The door gasket of our hot-air oven is held on a stainless frame around a 600 wide opening. Design the piece that holds it along the top; the bottom uses the same one.

Heights are from the opening's upper edge, widths from its middle. The gasket's soft bulb lies from 6 to 20 and must stay free. Its flat tail, 2.5 thick, runs on to 44. Posts 7.1 in diameter, tapped M4, stand at 0 and ±280, at height 33, and end 2.0 above the frame. The upright retainers' inner edges are at ±322. The shut door leaves 7 mm above the frame, screw heads of 2.2 included.

The frame reaches up to 200 °C in moist air. The gasket must come off for replacement. 1200 a year.

The posts decide the squeeze at the screws: resting on them, a flat strip presses the 2.5 tail to 2.0 there, however hard the screws are tightened. Between screws 280 apart, a thin strip is too limber to press the tail: some 20 mm from a screw it has risen to the full 2.5, and midway it bows about 1.5 clear of the tail, with its top some 5 above the frame, no higher than the screw heads. That will do, since the posts pass through the tail and hold it in place, and the sealing is done by the bulb, which the shut door squeezes against the frame from 9.5 to 7. The strip therefore only has to keep the tail on its posts and stay clean in hot, moist air. I take 304, 1.0 thick, laser-cut and passivated.

It is 22 wide, from 22 to 44, so it covers the tail to its edge and stays 2 mm clear of the bulb. At 643 long it leaves 0.5 at each end to the upright strips.

Three 4.5 holes take the M4 screws. They need no slots, since strip and frame are both stainless and warm up together. Strip and screw heads reach 5.2 above the frame, which leaves 1.8 to the shut door.

CAD program (build123d, mm):

```python
"""Short retainer, drawn about the middle of the 600 x 900 opening: x is the height above the opening's upper edge plus 450,
y runs along the strip, and z = 0 is the face that rests on the posts."""

from build123d import *

RIGHT = (1, 0, 0)
FRONT = (0, -1, 0)
ABOVE = (Align.CENTER, Align.CENTER, Align.MIN)
BASE_Z = 100
DECK_Z = 1195
MID_Z = (BASE_Z + DECK_Z) / 2
INOX = 1.0
CLEAR = {3: 3.4, 4: 4.5, 5: 5.5, 6: 6.6, 8: 9}  # ISO 273, medium
ROOM_W = 600
ROOM_H = 900
BREAK_T = 2
THROAT_Y = -BREAK_T - INOX
GASKET_FROM = 6
GASKET_W = 38
GASKET_SET = 2
RETAINER_W = 22
RETAINER_SPAN = 2 * (GASKET_FROM + GASKET_W) - RETAINER_W
RETAINER_GRIDS = (ROOM_W + RETAINER_SPAN, 225, 2, 5), (280, ROOM_H + RETAINER_SPAN, 3, 2)


def facing(way, x, y, z):
    """A place whose z points that way; on an upright face its y points up."""
    return Location(Plane((x, y, z), RIGHT if way[2] else (-way[1], way[0], 0), way))


def grid(seat, dx, dy, nx, ny, z=0):
    return [seat * Pos((i - (nx - 1) / 2) * dx, (j - (ny - 1) / 2) * dy, z) for i in range(nx) for j in range(ny)]


def grids(seat, patterns, z=0):
    return [place for pattern in patterns for place in grid(seat, *pattern, z)]


THROAT = facing(FRONT, 0, THROAT_Y, MID_Z)
GASKET_SCREWS = grids(THROAT, RETAINER_GRIDS, GASKET_SET + INOX)


def drill(seat, places, d, reach=16):
    """Holes in the piece that sits at seat, one under each fastener."""
    with Locations(*[seat.inverse() * p for p in places]):
        Cylinder(d / 2, 2 * reach, mode=Mode.SUBTRACT)


turn = 90
span = ROOM_H + RETAINER_SPAN
length = ROOM_W + RETAINER_SPAN - RETAINER_W - 1
wide = RETAINER_W
t = INOX
places = GASKET_SCREWS
d = CLEAR[4]
seat = THROAT

with BuildPart() as bar:
    with Locations((span / 2, 0)):
        Box(wide, length, t, align=ABOVE)
    drill(seat * Rot(0, 0, turn), places, d)

result = bar.part
```
